Job: close the inboard side of a toy's left leg, and carry its hip joint and wheel. x is forward from the toy's rear axle, y outward from its middle, z up from the floor.

- Leg shell: seam at y 32, bending inward ahead of x 136. Bosses 4.4 wide with 1.8 holes at (x, z) 36, 50; 62, 36.5; 81, 23; 101, 45; 149.8, 35.5. They end at y 34, the last at y 31.5. The screws are 2.2 × 6.5 with 4.2 heads.
- Hip: a 5 mm hexagon steel shaft at 41.5, 37, ending at y 35 with an M2 thread. The body's bearing is 9.6 wide, its outer face at y 29.3. The gearbox inboard ends at y 21.3.
- Swing 95°, hand torque up to 0.45 N m.
- A 3 mm lamp on the body at 32.5, 37 reaches y 31.9 and must stay clear.
- Wheel: free on a 2.5 steel axle at 124, 23, which is knurled to 2.6 where it is pressed in. The wheel's inner face is at y 32.6, and its boss starts at y 37.8.
- Folded, the leg holds up an arm whose underside is at z 16.5, x 93 to 103, y 25.6 to 29.7.

200,000 a year.

The hip decides this part, since the full hand torque may pass through one leg. A hub on the hip axis runs inward as a 9.4 journal for the body's bearing. Inside it is a blind hexagon socket that grips the shaft's last 4.5. There 450 N mm / (2 × 1.44² × 4.5 mm³) gives about 24 MPa at the hexagon's edges, and ABS yields at about 40. An M2 screw through the socket's floor holds the leg on.

Seven gussets, 1.3 thick, spread the hub's load into the plate. The plate is 1.5 thick and follows the seam, with five sunk screw seats. The gussets toward the screws at 62, 36.5 and 36, 50 have a reach of 17.5 and 11, to the middle of their round ends, which leaves 0.2 and 0.3 clear of the shell's bosses. With 0.5 more reach they would run 0.3 and 0.2 into the bosses, and stand 0.4 and 0.7 above their seats.

A curved slot round the hub lets the lamp stand still while the leg swings. The wheel's axle is pressed into a boss that ends 0.3 short of the wheel. A flat tab reaches inward under the arm.

Everything points along the hip axis, so a plain two-part injection mould can form it.

The model, in build123d:

```python
"""Left leg cover."""

import functools
import math
from itertools import combinations
from build123d import *

WALL = 1.5
DRAFT, SHUT_OFF = 1.0, 3.5     # degrees: on walls, and where the mould's halves close on each other
PLAY = 0.2                     # on the diameter of a moulded plain bearing
KNURL_GRIP = 0.02
AXLE = 2.5
SCREW_HEAD = 4.2
CLEAR = 2.5
LED = 3.0
FRONT_AXLE = (124, 23)
FRONT_TYRE_Y = 32.6
HIP = (41.5, 37)
HIP_SWING = 95
HIP_HEX = 5
GEARBOX_Y = (3.0, 21.3)
SEAM = 37
POD_LED = (HIP[0] - 9, SEAM)
HIP_BUSH, HIP_HUB = 9.6, (10.6, GEARBOX_Y[1] + 0.15, 43)       # the hub: diameter, from, to
COVER_Y, LEG_Y = 30.5, 32
LEG_SEAM = [(10, LEG_Y), (136, LEG_Y, 30), (149, 29.5, 20), (166, 19)]     # in plan
LEG_ROWS = [  # x, then (y, z) of the top, the shoulder, the flank and the sill
    (54, (36, 50), (41, 45), (41.5, 36), (40, 29)),
    (69, (36, 49.5), (41, 44), (41.5, 35), (40, 26.5)),
    (77, (37, 49), (45.3, 42), (46, 30), (45, 17.5)),
    (88, (38, 49), (45.6, 44), (46, 30), (45.2, 15)),
    (98, (39, 51), (47, 45.5), (46.4, 32), (45.2, 15)),
    (109, (41, 55), (50.5, 49.5), (50, 38), (45.5, 15)),
    (122, (42, 56), (52, 51), (52, 40), (47, 15)),
    (134, (41, 52.5), (50.5, 47.5), (50, 38), (46, 17)),
    (144, (38, 47.5), (46.5, 42), (45, 34), (42, 22)),
    (151.5, (32, 44), (39.5, 39.5), (37.5, 32), (35, 23)),
    (156, (25, 42), (30.5, 38.5), (28, 32), (25, 23)),
    (159, (16, 41), (21, 38), (18.5, 32), (16, 23))]
POD_Y = 52
POD_LENS = [(32, 43.5), (38, 46), (60, 43), (60, 32), (38, 26.5), (32, 28.5)]
LEG_SCREWS = [(36, 50, 32.5), (81, 23, 32.5), (101, 45, 32.5), (149.8, 35.5, 30), (62, 36.5, 32.5)]    # x, z, y of the head's seat
HUB_RIBS = [(0, 17.5), (55, 15), (113, 11), (157, 13), (203, 13), (250, 14), (305, 14)]        # angle and reach, clear of the leg's bosses
TAB, TAB_Z, TAB_Y = (93, 103), 16.45, 22.8
TYRE_BOSS = 5.2
HIP_SHAFT = 70
HIP_SCREW = 2
HIP_SCREW_Y = HIP_SHAFT / 2 + WALL
HEX_SEAT = 4.5


def place(way, u, v, h):
    """A point from its two coordinates across an axis and its height along it."""
    return Vector({"x": (h, u, v), "y": (u, h, v), "z": (u, v, h)}[way])


def polar(centre, radius, angle):
    return centre[0] + radius * math.cos(math.radians(angle)), centre[1] + radius * math.sin(math.radians(angle))


def bearing(a, b):
    return math.degrees(math.atan2(b[1] - a[1], b[0] - a[0]))


def rect(u0, u1, v0, v1, r=0):
    return [(u0, v0, r), (u1, v0, r), (u1, v1, r), (u0, v1, r)]


def inset(corners, by):
    """The outline with every side moved inward; by is one size, or one for each side."""
    n = len(corners)
    by = by if isinstance(by, list) else [by] * n
    turn = math.copysign(1, sum(corners[k - 1][0] * p[1] - p[0] * corners[k - 1][1] for k, p in enumerate(corners)))
    out = []
    for k, p in enumerate(corners):
        a = (Vector(*p[:2]) - Vector(*corners[k - 1][:2])).normalized()
        b = (Vector(*corners[(k + 1) % n][:2]) - Vector(*p[:2])).normalized()
        cross = a.X * b.Y - a.Y * b.X
        mitre = Vector(-a.Y - b.Y, a.X + b.X) * ((by[k - 1] + by[k]) / 2 / (1 + a.dot(b)))
        shift = (b * by[k - 1] - a * by[k]) / cross if abs(cross) > 0.6 else mitre
        q = Vector(*p[:2]) + shift * turn
        r = max(p[2] - by[k] * math.copysign(1, cross * turn), 0.4) if len(p) > 2 and p[2] else 0
        out.append((q.X, q.Y, r))
    return out


def outline(corners, way="z", h=0):
    """A face from corners (u, v) or (u, v, radius)."""
    points, runs = [place(way, p[0], p[1], h) for p in corners], []
    for k, p in enumerate(points):
        r = corners[k][2] if len(corners[k]) > 2 else 0
        a, b = (points[k - 1] - p).normalized(), (points[(k + 1) % len(points)] - p).normalized()
        half = math.radians(a.get_angle(b)) / 2
        runs.append((p + a * (r / math.tan(half)), p + (a + b).normalized() * (r / math.sin(half) - r),
                     p + b * (r / math.tan(half))) if r else (p, p))
    edges = []
    for k, run in enumerate(runs):
        if (run[0] - runs[k - 1][-1]).length > 1e-6:
            edges.append(Edge.make_line(runs[k - 1][-1], run[0]))
        if len(run) == 3:
            edges.append(Edge.make_three_point_arc(*run))
    return Face(Wire(edges))


def pad(corners, way, start, end, draft=DRAFT):
    """An outline extruded along an axis from start to end; it narrows toward the end by the draft."""
    along = place(way, 0, 0, end - start)
    solid = Solid.extrude(outline(corners, way, start), along)
    sides = [f for f in solid.faces() if abs(f.normal_at().dot(along.normalized())) < 0.5]
    return solid.draft(sides, Plane(place(way, 0, 0, start), z_dir=along), draft) if draft else solid


def post(at, way, start, end, d, draft=0.6):
    """A round boss, pin or hole of diameter d at its start, which narrows toward its end."""
    plane, length = Plane(place(way, *at, start), z_dir=place(way, 0, 0, end - start)), abs(end - start)
    if not draft:
        return Solid.make_cylinder(d / 2, length, plane)
    return Solid.make_cone(d / 2, d / 2 - length * math.tan(math.radians(draft)), length, plane)


def block(x0, x1, y0, y1, z0, z1):
    return Solid.make_box(abs(x1 - x0), abs(y1 - y0), abs(z1 - z0), Plane((min(x0, x1), min(y0, y1), min(z0, z1))))


def hexagon(centre, flats, turn=0):
    return [polar(centre, flats / math.sqrt(3), turn + 60 * k) for k in range(6)]


def strip(a, b, width):
    """A slot outline with round ends from a to b."""
    way, r = bearing(a, b), width / 2
    return [(*polar(p, r * math.sqrt(2), way + turn), r) for p, turn in ((a, 135), (a, 225), (b, -45), (b, 45))]


def turned(profile, way="z", at=(0, 0)):
    """A profile of (radius, height) revolved about an axis."""
    wire = Wire.make_polygon([place(way, at[0] + r, at[1], h) for r, h in profile])
    return Solid.revolve(Face(wire), 360, Axis(place(way, *at, 0), place(way, 0, 0, 1)))


def fused(first, *others):
    return first.fuse(*others)


def level(corners, way, h):
    return [tuple(place(way, p[0], p[1], h)) for p in corners]


def facets(corners, depth=0.0, edge=1.0):
    """The faceted solid that spans the corners. At the skin its edges are rounded; with depth it is what lies that far under the skin."""
    points, planes = [tuple(p) for p in corners], []
    for a, b, c in combinations(points, 3):
        u, v = [q - p for p, q in zip(a, b)], [q - p for p, q in zip(a, c)]
        n = (u[1] * v[2] - u[2] * v[1], u[2] * v[0] - u[0] * v[2], u[0] * v[1] - u[1] * v[0])
        if (size := math.hypot(*n)) > 1e-6:
            heights = [sum(i * (q - p) for i, p, q in zip(n, a, point)) / size for point in points]
            for sign in (1, -1):
                if max(sign * h for h in heights) < 1e-4:
                    planes.append((sum(abs(h) < 0.3 for h in heights), size, Vector(*n) * (sign / size), Vector(*a)))
    kept = []
    for _, _, n, a in sorted(planes, key=lambda p: (-p[0], -p[1])):
        if all(n.get_angle(m) > 5 for m, _ in kept):
            kept.append((n, n.dot(a) - (depth or edge)))
    faces = []
    for n, d in kept:
        plane = Plane(n * d, z_dir=n)
        ring = [plane.from_local_coords((u, v)) for u, v, _ in rect(-400, 400, -400, 400)]
        for m, e in kept:
            if m is not n:
                cut = []
                for p, q in zip(ring, ring[1:] + ring[:1]):
                    hp, hq = m.dot(p) - e, m.dot(q) - e
                    cut += [p] * (hp <= 0) + ([p + (q - p) * (hp / (hp - hq))] if hp * hq < 0 else [])
                ring = cut
        ring = [p for k, p in enumerate(ring) if (p - ring[k - 1]).length > 1e-6]
        if len(ring) > 2:
            faces.append(Face(Wire.make_polygon(ring)))
    solid = Solid(Shell(faces))
    return solid if depth or not edge else solid.offset_3d([], edge, kind=Kind.ARC)


def even(rows, count):
    """Rows at even steps, on curves that pass through the given ones and never overshoot them."""
    flat = [(r[0], *(v for p in r[1:] for v in p)) for r in rows]
    steps = [math.hypot(b[0] - a[0], 0.7 * max(abs(v - u) for u, v in zip(a[1:], b[1:]))) for a, b in zip(flat, flat[1:])]
    rates = [[(v - u) / h for u, v in zip(a, b)] for a, b, h in zip(flat, flat[1:], steps)]
    slopes = [rates[0], *([2 * p * q / (p + q) if p * q > 0 else 0 for p, q in zip(a, b)] for a, b in zip(rates, rates[1:])), rates[-1]]
    out = []
    for i in range(count):
        s, k = i * sum(steps) / (count - 1), 0
        while k < len(steps) - 1 and s > steps[k]:
            s, k = s - steps[k], k + 1
        t, h = s / steps[k], steps[k]
        r = [(1 + 2 * t) * (1 - t) ** 2 * a + t * (1 - t) ** 2 * h * p + t * t * (3 - 2 * t) * b + t * t * (t - 1) * h * q
             for a, b, p, q in zip(flat[k], flat[k + 1], slopes[k], slopes[k + 1])]
        out.append((r[0], list(zip(r[1::2], r[2::2]))))
    return out


def body(rows, soft, depth=0.0, count=12):
    """A smooth solid along x through sections of corners (y, z).

    soft: the share of its sides that each corner's blend takes. With depth: what lies that far under the skin."""
    rows, wires = even(rows, count), []
    for i, (x, corners) in enumerate(rows):
        (xa, before), (xb, after), n = rows[max(i - 1, 0)], rows[min(i + 1, count - 1)], len(corners)
        if depth:
            by = []
            for k in range(n):
                side = (Vector(*corners[(k + 1) % n]) - Vector(*corners[k])).normalized()
                run = sum((Vector(*after[j % n]) - Vector(*before[j % n]) for j in (k, k + 1)), Vector()) / (2 * (xb - xa))
                by.append(depth * min(math.hypot(1, side.cross(run).Z), 2.2))
            corners = inset(corners, by)
        p = [Vector(x, c[0], c[1]) for c in corners]
        blends = [(q + (p[k - 1] - q) * soft[k][0], q, q + (p[(k + 1) % n] - q) * soft[k][1]) for k, q in enumerate(p)]
        edges = []
        for k, blend in enumerate(blends):
            if soft[k - 1][1] + soft[k][0] < 1:
                edges.append(Edge.make_line(blends[k - 1][2], blend[0]))
            if soft[k][0]:
                edges.append(Edge.make_bezier(*blend))
        wires.append(Wire(edges))
    return Solid.make_loft(wires)


def cut(*shapes):
    add(list(shapes), mode=Mode.SUBTRACT, clean=False)


def join(*shapes):
    add(list(shapes), clean=False)


def ring(at, way, start, end, outer, inner):
    return post(at, way, start, end, outer, 0).cut(post(at, way, start, end, inner, 0))


def leg_loft(depth):
    rows = [(x, (4, top[1] + 0.045 * (top[0] - 4)), top, shoulder, flank, sill, (4, sill[1] - 0.045 * (sill[0] - 4)))
            for x, top, shoulder, flank, sill in LEG_ROWS]
    return body(rows, [(0, 0), (0.15, 0.55), (0.45, 0.35), (0.65, 0.65), (0.3, 0.08), (0, 0)], depth, 22)


def pod(depth):
    outer = [(26.3, 27.5), (26.3, 46), (31.5, 56.5), (43, 59), (62.5, 49), (66.3, 40.7), (66.3, 30.5), (47.8, 20), (35.5, 20)]
    return facets([*level(inset(outer, -1.2), "y", 26), *level(outer, "y", 45), *level(inset(POD_LENS, -2.6), "y", POD_Y)], depth)


def fin(depth):
    outer = [(30.5, 50), (37.1, 66.3), (49.2, 70.3), (61.1, 50)]
    return facets([*level(inset(outer, -0.7), "y", 26), *level(outer, "y", 39),
                   *level([(33, 50), (35.2, 55.5), (45, 58.7), (50.1, 50)], "y", 46)], depth)


def sill_blade(depth, top, y):
    return pad(inset([(57, 35), (58, top - 5.5), (80, top + 2.6, 34), (100, top - 9), (100, 35)], depth), "y", 26, y - depth, 4)


def crest(depth):
    return facets([*level([(101, 48), (107, 60), (122, 60.3), (139, 50), (139, 44)], "y", 26),
                   *level([(103, 48), (108, 58.8), (121.5, 59), (135, 51), (135, 46)], "y", 41)], depth)


def knob(depth):
    outer = [(104.3, 52), (107.1, 62.5), (111.4, 62.5), (113.3, 52)]
    return facets([*level(inset(outer, -0.7), "y", 26), *level(outer, "y", 42)], depth, 1.2)


def bumper(depth):
    lip = [(138, 45, 20.5), (149, 45, 20.7), (155.4, 35.5, 20.4), (159.6, 23, 20), (160, 14, 19.7), (138, 14, 19.5),
           (138, 44, 27), (147.5, 43.6, 27), (153.5, 34.5, 26.8), (157.6, 23, 26.6), (158, 14, 26.9), (138, 14, 28)]
    return facets(lip, depth, 1.4)


@functools.cache
def leg_skin(depth):
    """The left side body without its wheel arch."""
    return fused(leg_loft(depth), pod(depth), fin(depth), sill_blade(depth, 55.5, 35.5), sill_blade(depth, 51, 42.3), crest(depth),
                 knob(depth), bumper(depth))


def inboard(by=0.0):
    """All that lies inboard of the seam between leg and cover."""
    return pad(inset([*LEG_SEAM, (166, -10), (10, -10)], by), "z", -10, 90, 0)


def lamp_slot():
    """The arc in which the pod's lamp stands as the leg swings."""
    r, half, top = math.dist(HIP, POD_LED), LED / 2 + 0.6, LEG_Y + 0.8
    ends = [post(polar(HIP, r, 180 + a), "y", COVER_Y - 1, top, 2 * half, SHUT_OFF) for a in (0, HIP_SWING)]
    lean = (top - COVER_Y + 1) * math.tan(math.radians(SHUT_OFF))
    arc = turned([(r - half + 0.1, COVER_Y - 1), (r + half - 0.1, COVER_Y - 1), (r + half - 0.1 - lean, top), (r - half + 0.1 + lean, top)],
                 "y", HIP)
    return (arc & pad([HIP, *(polar(HIP, 20, 180 + HIP_SWING * k / 2) for k in range(3))], "y", 20, 40, 0)).fuse(*ends)


@functools.cache
def make_left_cover():
    with BuildPart() as cover:
        add(leg_skin(0) & inboard().cut(inboard(WALL)))
        # hip hub: a journal inside, and a blind hexagon socket whose floor is screwed to the shaft's end
        hub, inner, outer = HIP_HUB
        join(post(HIP, "y", COVER_Y + 0.5, inner, HIP_BUSH - PLAY + 0.05), post(HIP, "y", LEG_Y - 0.5, outer, hub))
        # gussets that carry the hub's moment out to the screws and the rim
        for angle, reach in HUB_RIBS:
            blade = pad(strip(HIP, polar(HIP, reach, angle), 1.3), "y", LEG_Y - 0.5, outer, 0.55)
            join(blade & turned([(0, COVER_Y), (reach + 1, COVER_Y), (reach + 1, LEG_Y + 2), (hub / 2, outer - 0.5), (0, outer - 0.5)], "y", HIP))
        join(post(FRONT_AXLE, "y", LEG_Y - 0.5, FRONT_TYRE_Y + TYRE_BOSS - 0.3, 5.8))
        # tab that lifts the arm, and the ribs round the wheel
        join(pad(rect(*TAB, TAB_Z - WALL, TAB_Z), "y", COVER_Y + 0.5, TAB_Y, 0.5))
        join(ring(FRONT_AXLE, "y", COVER_Y - 0.3, COVER_Y + 0.5, 44, 41.6) & block(90, 137, 20, 40, 20, 60),
             block(FRONT_AXLE[0] - 0.6, FRONT_AXLE[0] + 0.6, COVER_Y - 0.3, COVER_Y + 0.5, 27, 44.4))
        join(*[post((x, z), "y", seat + WALL, 24, 7, -DRAFT).cut(inboard(WALL / 2)) for x, z, seat in LEG_SCREWS])
        # the hexagon grips for HEX_SEAT and the stub axle's seat for 3 mm; both are drafted for the rest
        socket, stub, grip = hexagon(HIP, HIP_HEX - 2 * KNURL_GRIP), AXLE - KNURL_GRIP, COVER_Y + 3
        mouth, bottom = HIP_SHAFT / 2 - HEX_SEAT, HIP_SHAFT / 2
        cut(pad(socket, "y", mouth, 20, -0.55), pad(socket, "y", mouth, bottom, 0), post(HIP, "y", inner - 0.01, inner + 0.8, HIP_HEX + 1.6, 45))
        cut(post(HIP, "y", 30, 45, HIP_SCREW + 0.4, 0), post(HIP, "y", HIP_SCREW_Y, outer + 1, hub - 2 * WALL, -DRAFT))
        cut(post(FRONT_AXLE, "y", 20, grip, stub, 0), post(FRONT_AXLE, "y", grip, 45, stub, -0.55))
        cut(*[post((x, z), "y", seat, 20, SCREW_HEAD + 0.5, -DRAFT) for x, z, seat in LEG_SCREWS],
            *[post((x, z), "y", 20, 40, CLEAR, 0) for x, z, _ in LEG_SCREWS])
        cut(*[pad(rect(FRONT_AXLE[0] + x - 2, FRONT_AXLE[0] + x + 2, 20.5, 25), "y", 20, 40, 0) for x in (-6, 6)])
        cut(lamp_slot())
    return cover.part


result = make_left_cover()
```
